This plate closes the top of a quadcopter's frame and carries its flight controller and GPS mast; ten are needed a year. Measured from the craft's centre, with the nose towards -y, four arms lie on the diagonals, each with M2.5 threads 40 mm out (8 mm either side of its axis) and 66 mm out (11 mm either side), and each can push inward with 60 N in the plate's plane. The mast's foot stands at (-36.8, -36.8) on an M3 screw from below, with a 2 mm dowel 6.5 mm further towards +x; the controller's case, 46 × 62 mm, sits centrally on soft foam with 2.4 mm pegs at (0, 25) and (7, -25) that must not touch the plate, and six 1.3 mm leads have to pass down just behind it.

The plate is flat and only ten are made, so I order it as a bare 1.6 mm FR4 circuit board, routed to shape without tooling. The outline is a star: a 32 mm wide corner reaches 72 mm out over each arm, and the sides curve in to 47 mm where nothing is fastened.

Sixteen 2.7 mm holes take the arm screws. On an arm's axis the tightest section is beside a 12 mm window, with at least 20 × 1.6 mm of laminate left, so 60 N gives under 2 MPa. Three arms have that window; the fourth stays solid for the mast's 3.4 mm screw hole and 2.1 mm dowel hole.

The peg holes are 3 mm, which leaves 0.3 mm round each peg so that the foam can work. A 28 × 6 mm slot lies 38 mm from the centre on each side. The rear one starts 4 mm behind the case and takes the six leads.

CAD program (FreeCAD, mm):

```python
"""Top plate."""

import math
import FreeCAD as App
import Part
from FreeCAD import Vector

ARM_ANGLES = (-135, -45, 45, 135)  # front right, front left, rear left, rear right
PLATE_T = 1.6
M25_CLEAR, M3_CLEAR = 2.7, 3.4
POST_X = 66
POST_Y = 11
BOSS_X = 40
BOSS_Y = 8
WIRE_X = 52
POST_HOLES = [(POST_X, POST_Y), (POST_X, -POST_Y)]
TOP_HOLES = POST_HOLES + [(BOSS_X, BOSS_Y), (BOSS_X, -BOSS_Y)]
CORNER_W = 32
TOP_CORNER, TOP_WAIST, TOP_WINDOW_D = 72, 47, 12
TOP_SLOT, TOP_SLOT_AT = (28, 6), 38
CASE_PEGS = [Vector(0, 25, 0), Vector(7, -25, 0)]
CASE_PEG_HOLE = 3
DOWEL_X = 6.5
DOWEL_HOLE = 2.1


def polar(r, angle, y=0):
    """The point r along and y beside a ray at that angle."""
    c, s = math.cos(math.radians(angle)), math.sin(math.radians(angle))
    return Vector(r * c - y * s, r * s + y * c, 0)


def on_arms(points):
    return [polar(x, angle, y) for angle in ARM_ANGLES for x, y in points]


def extrude_outline(curves):
    face = Part.Face(Part.Wire([curve.toShape() for curve in curves]))
    return face.extrude(Vector(0, 0, PLATE_T))


def star_plate(corner, waist):
    """A corner at each arm, and hollow sides between them."""
    curves = []
    for angle in ARM_ANGLES:
        start = polar(corner, angle, -CORNER_W / 2)
        end = polar(corner, angle, CORNER_W / 2)
        curves.append(Part.LineSegment(start, end))
        curves.append(Part.Arc(end, polar(waist, angle + 45), polar(corner, angle + 90, -CORNER_W / 2)))
    star = extrude_outline(curves)
    upright = [e for e in star.Edges if e.BoundBox.ZLength > PLATE_T / 2]
    return star.makeFillet(3, upright)


def top_slot():
    """The slot on +x, lying across the ray."""
    length, width = TOP_SLOT
    r = width / 2
    y = length / 2 - r
    x0, x1 = TOP_SLOT_AT - r, TOP_SLOT_AT + r
    return extrude_outline([
        Part.LineSegment(Vector(x1, -y, 0), Vector(x1, y, 0)),
        Part.Arc(Vector(x1, y, 0), Vector(TOP_SLOT_AT, y + r, 0), Vector(x0, y, 0)),
        Part.LineSegment(Vector(x0, y, 0), Vector(x0, -y, 0)),
        Part.Arc(Vector(x0, -y, 0), Vector(TOP_SLOT_AT, -y - r, 0), Vector(x1, -y, 0)),
    ])


MAST_AT = polar(WIRE_X, ARM_ANGLES[0])
DOWEL_AT = MAST_AT + Vector(DOWEL_X, 0, 0)
WINDOWS = [polar(WIRE_X, angle) for angle in ARM_ANGLES[1:]]

plate = star_plate(TOP_CORNER, TOP_WAIST)
slot = top_slot()
cutters = [slot.rotated(Vector(0, 0, 0), Vector(0, 0, 1), angle) for angle in (0, 90, 180, 270)]
for d, places in ((TOP_WINDOW_D, WINDOWS), (M25_CLEAR, on_arms(TOP_HOLES)), (M3_CLEAR, [MAST_AT]), (DOWEL_HOLE, [DOWEL_AT]), (CASE_PEG_HOLE, CASE_PEGS)):
    for place in places:
        cutters.append(Part.makeCylinder(d / 2, PLATE_T, place))

result = plate.cut(cutters)
Part.show(result)
```
